Datum: top of the steel platform (height 0) and the drive axle (distance 0, counted forward). One stands at each side of the battery bay.

- Electronics shelf, about 10 kg shared with a rear wall: two M6 screws, 90 and 120 ahead, 264 high, on the inner face.
- Hood stay, on the left side only: M6 screw, 125 ahead, 332 high. It pushes 170 N, mostly rearward, when the hood is open.
- Bumper switch on the outer face: two M4 screws, 160 ahead, 314 and 334 high; body 32 mm high and 30 mm long.
- A 20 mm thick guide block for the bumper spring joins the outer face, 113 to 133 ahead, up to 90 high.
- The hood's bracket stands 187 ahead, 17 to 94 high, and comes back 19 mm in a bump.
- 300 a year, indoors.

Four things need a firm place at the same side of the bay, and all of them can share one upright plate. It is laser-cut from 8 mm S235 and welded to the platform. All holes are tapped, so nobody has to hold a nut behind it.

The stem is 57 mm wide, from 76 to 133 mm ahead of the axle, which takes both shelf screws and backs the guide block. The stay's 170 N acts 332 mm up, at most 56 N·m at the foot, or 13 MPa in a section of 57 x 8 mm. The shelf props it further.

Only the switch sits further forward, so the top 40 mm runs out into a nose that ends 170 mm ahead. The whole plate can't be that wide: in a bump the hood's bracket comes back to 168 mm and would strike it lower down. The inner corner under the nose is rounded with 12 mm.

CAD program (build123d, mm):

```python
"""Upright, seen from the left. x is counted from the drive axle, and is negative ahead of it; y is counted from the floor, 308 below the platform's top."""

from build123d import *

SIDES = (-1, 1)  # below and above the switch's middle
PLATFORM_TOP = 308
PLATE_T = 8
UPRIGHT_Y = (-133, -76)
UPRIGHT_TOP = 652
SHELF_SCREW_Z = 572
SHELF_SIDE_SCREWS = (-120, -90)
SWITCH_Z = 632
SWITCH_Y = -160
SWITCH_SCREW_PITCH = 20
STAY_ROOT = (-125, 640)


def outline(*corners):
    """A polygon through corners (x, y) or (x, y, radius), as a sketch."""
    points = [c[:2] for c in corners]
    if sum(a[0] * b[1] - a[1] * b[0] for a, b in zip(points, points[1:] + points[:1])) < 0:
        points.reverse()
    with BuildSketch() as sketch:
        Polygon(*points, align=None)
        for x, y, radius in (c for c in corners if len(c) > 2):
            fillet(sketch.vertices().sort_by_distance((x, y, 0))[0], radius)
    return sketch.sketch


def drilled(*groups):
    """Round holes as a sketch: each group is (diameter, spots)."""
    with BuildSketch() as sketch:
        for d, spots in groups:
            with Locations(*[tuple(spot) for spot in spots]):
                Circle(d / 2)
    return sketch.sketch


def plate(shape, thickness, *holes):
    """A flat piece from its outline and its groups of holes."""
    with BuildPart() as part:
        with BuildSketch():
            add(shape)
            if holes:
                add(drilled(*holes), mode=Mode.SUBTRACT)
        extrude(amount=thickness)
    return part.part


def switch_screw_spots():
    return [(SWITCH_Y, SWITCH_Z + way * SWITCH_SCREW_PITCH / 2) for way in SIDES]


(front, back), nose, chin = UPRIGHT_Y, SWITCH_Y - 10, SWITCH_Z - 20
shape = outline((front, PLATFORM_TOP), (back, PLATFORM_TOP), (back, UPRIGHT_TOP, 12), (nose, UPRIGHT_TOP, 8), (nose, chin, 8), (front, chin - 25, 12))

result = plate(shape, PLATE_T, (6, [STAY_ROOT, *[(y, SHELF_SCREW_Z) for y in SHELF_SIDE_SCREWS]]), (4, switch_screw_spots()))
```
